In a toy's remote control, this contact ends the row at one pole of an AA cell. The same piece serves plus and minus. The datum is the point where the cell's axis meets the contact face.

- The bay's end wall stands 0.35 mm behind the contact face and can back the piece.
- The bay's floor lies 7.2 to 8.4 from the axis, with a slot 6.0 wide and at least 2.0 long at the contact face.
- Under the floor, a post for a 1.7 mm screw stands 6.4 beyond the contact face. Its top is 8.4 from the axis.
- At plus, the cell's pip is 5.1 across. At minus, a coil spring 5.4 across is soldered on and presses with about 4 N.
- A wire is soldered on under the floor.
- The current is 100 mA at most. The contact must stay bright for years in a child's room.
- 200,000 are needed each year.

At this number the contact is a strip part: phosphor bronze, 0.3 mm thick, stamped and bent once, then nickel-plated so that it stays bright and takes solder.

The end wall leaves 0.35 mm, so the 0.3 mm leaf lies almost against it. The wall takes the spring's 4 N, and the leaf need not be springy.

The leaf is 5.6 mm wide: enough for the 5.4 mm coil, and still free in the 6.0 mm slot. It reaches 3.2 mm past the cell's axis, so the whole coil and the whole pip find metal behind them.

The bend has an inner radius of 0.9 mm, three times the thickness, so the strip does not crack. The foot is 7.6 mm long, lies under the floor and has a 2.0 mm hole for the screw. The wire is soldered beside it.

The model, in OpenSCAD:

```openscad
// Pole contact.
//
// The origin is where the bend starts, on the face of the foot that is turned away from the bay's floor.
// y runs toward the cell and z from the foot toward the cell's axis; the brief's datum lies at (0, 1.2, 8.7).

$fn = 96;

SMALL_CLEAR_D = 2;
CONTACT_T = 0.3;
CONTACT_WIDE = 5.6;
CONTACT_FOOT = 7.6;
CONTACT_HOLE = 5.2;
CONTACT_LEAF = 10.7;
CONTACT_RADIUS = 0.9;  // inside of the bend

function polar(radius, degrees, centre = [0, 0]) =
    centre + radius * [cos(degrees), sin(degrees)];

// The strip's profile: foot, bend and leaf, with y across and z up.
module section() {
    outer = CONTACT_RADIUS + CONTACT_T;
    centre = [0, outer];
    top = outer + CONTACT_LEAF;
    step = 360 / $fn;

    polygon(concat(
        [[-CONTACT_FOOT, 0]],
        [for (k = [0 : $fn / 4]) polar(outer, -90 + k * step, centre)],
        [[outer, top], [CONTACT_RADIUS, top]],
        [for (k = [0 : $fn / 4]) polar(CONTACT_RADIUS, -k * step, centre)],
        [[-CONTACT_FOOT, CONTACT_T]]
    ));
}

module contact() {
    difference() {
        rotate([90, 0, 90])
            linear_extrude(CONTACT_WIDE, center = true)
                section();
        translate([0, -CONTACT_HOLE, -1])
            cylinder(d = SMALL_CLEAR_D, h = 2);
    }
}

contact();
```
